This part is the heart of a delivery robot's suspension arm. It holds a hub motor's fixed axle and swings on a pivot ahead of it. One part should serve left and right.

Datum: the axle's centre.

- Axle: 16 mm, with level flats 14.5 mm apart, clamped from below by a plate with 6.6 mm holes at ±7 across and ±16 along. Motor torque peaks at 9 N m. The motor's brake has a release arm that overhangs the block's outer side by 1.5 mm from 35.5 up, and its cable enters above the bar.
- Pivot: 80 ahead, 23 below, on two flanged bushes of 14 mm outside diameter and 12 mm length. Width between the flanges: 30 mm.
- A 25 × 25 mm bar lies on top, its underside 33 up, with 6.6 mm holes 78 ahead and 17 behind.
- Two 20 mm rubber buffers, 48 behind, with faces 30 below and 17 above, must stop it at about 7° each way.
- A damper's M5 screw enters from the inner side, 36 behind.
- The chassis plate is 38 below.
- Pivot load: 460 N on sills.
- 3,000 a year.

All the interfaces lie in one side view, so the block is a profile milled from 30 mm aluminium flat bar whose sides stay as bought. The top is milled first, then the underside with the axle's slot. Only the pivot and damper holes run across, and a jig places them.

The axle slides in from the wheel's side, since from below the brake's release arm would strike the block. Its slot is 16.2 mm wide and open at the bottom for the clamp plate. The slot's roof meets the upper flat, and the clamp plate meets the lower one, so the flats carry the torque. The block ends 7 mm below the axle, just short of the lower flat, so the plate pulls on the axle and not on the block.

On top, a groove 25.2 mm wide and 2 mm deep keeps the bar straight. The nose reaches down to the pivot with 4 mm of metal under the bore, and clears the chassis plate by 4 mm, or about 2.5 mm at full swing. The tail is 12 mm thick. It has about 17.5 mm to each buffer at 138 mm from the pivot, which is 7.2°. The damper hole is threaded from both sides, so one part fits either hand.

The model, in FreeCAD:

```python
"""Axle block. Its origin is on the axle, and its nose carries the pivot's bushes."""

import math
import FreeCAD as App
import Part
from FreeCAD import Vector

X = Vector(1, 0, 0)
Z = Vector(0, 0, 1)
SIDES = (-1, 1)
CAP_T = 8
WHEEL_D = 140
AXLE_D = 16
AXLE_FLATS = 14.5
AXLE_SLOT, CAP_TAP, CAP_DRILL = AXLE_D + 0.2, 14, 18
LEAD_IN = 0.5
CASTER_Z = 95
ROCKER_BAR = 25
ROCKER_Y = (-183, 26)
ROCKER_Z = CASTER_Z + CAP_T
PIVOT_Y, PIVOT_Z, AXLE_BLOCK_W, NOSE = -80, 47, 30, (26, 22)
PIVOT = (PIVOT_Y, PIVOT_Z - WHEEL_D / 2)  # from the axle, in the axle block's nose
BUSH_D = 14
AXLE_BLOCK_Y, AXLE_BLOCK_LOW, AXLE_BLOCK_SEAT, ROCKER_GROOVE = ROCKER_Y[1], -7, ROCKER_Z - WHEEL_D / 2, (ROCKER_BAR + 0.2, 2)
TAIL_Y = 70
TAIL_Z = (-12.6, -0.6)
DAMPER_Y = 36
DAMPER_TAP = 12


def corners(x, y, centre=(0, 0)):
    """Four points, x and y each way from the centre."""
    return [(centre[0] + i * x, centre[1] + k * y) for k in SIDES for i in SIDES]


ROCKER_SCREWS = [(0, -78), (0, 17)]
CAP_SCREWS = corners(7, 16)


def rise(run, degrees):
    return run * math.tan(math.radians(degrees))


def tapped(point, inward, d, pitch, thread, depth):
    """A blind tapped hole with its drill point."""
    core = (d - pitch) / 2
    hole = Part.makeCylinder(d / 2, thread, point, inward)
    drill = Part.makeCylinder(core, depth, point, inward)
    tip = Part.makeCone(core, 0, rise(core, 31), point + inward * depth, inward)
    return hole.fuse([drill, tip]).removeSplitter()


y, low, top = AXLE_BLOCK_Y, AXLE_BLOCK_LOW, AXLE_BLOCK_SEAT + ROCKER_GROOVE[1]
front, back, foot = PIVOT_Y - NOSE[0] / 2, PIVOT_Y + NOSE[0] / 2, PIVOT[1] - NOSE[1] / 2
side_view = [(front, foot), (back, foot), (back, low), (y, low), (y, TAIL_Z[0]), (TAIL_Y, TAIL_Z[0]), (TAIL_Y, TAIL_Z[1]), (y, TAIL_Z[1]), (y, top), (front, top)]

points = [Vector(-AXLE_BLOCK_W / 2, v, w) for v, w in side_view]
block = Part.Face(Part.makePolygon(points + points[:1])).extrude(X * AXLE_BLOCK_W)
block = block.cut(Part.makeCylinder(BUSH_D / 2, AXLE_BLOCK_W, Vector(-AXLE_BLOCK_W / 2, *PIVOT), X))
block = block.makeChamfer(LEAD_IN, [e for e in block.Edges if isinstance(e.Curve, Part.Circle)])

damper_z = sum(TAIL_Z) / 2
block = block.cut(Part.makeCylinder(4.2 / 2, AXLE_BLOCK_W, Vector(-AXLE_BLOCK_W / 2, DAMPER_Y, damper_z), X))
for side in SIDES:
    block = block.cut(Part.makeCylinder(5 / 2, DAMPER_TAP, Vector(side * AXLE_BLOCK_W / 2, DAMPER_Y, damper_z), X * -side))

block = block.cut(Part.makeBox(AXLE_BLOCK_W, AXLE_SLOT, AXLE_FLATS / 2 - low, Vector(-AXLE_BLOCK_W / 2, -AXLE_SLOT / 2, low)))
block = block.cut(Part.makeBox(ROCKER_GROOVE[0], -2 * front, ROCKER_GROOVE[1], Vector(-ROCKER_GROOVE[0] / 2, front, AXLE_BLOCK_SEAT)))

for u, v in CAP_SCREWS:
    block = block.cut(tapped(Vector(u, v, low), Z, 6, 1, CAP_TAP, CAP_DRILL))
for u, v in ROCKER_SCREWS:
    block = block.cut(tapped(Vector(u, v, AXLE_BLOCK_SEAT), Z * -1, 6, 1, CAP_TAP, CAP_DRILL))

result = block.removeSplitter()
Part.show(result)
```
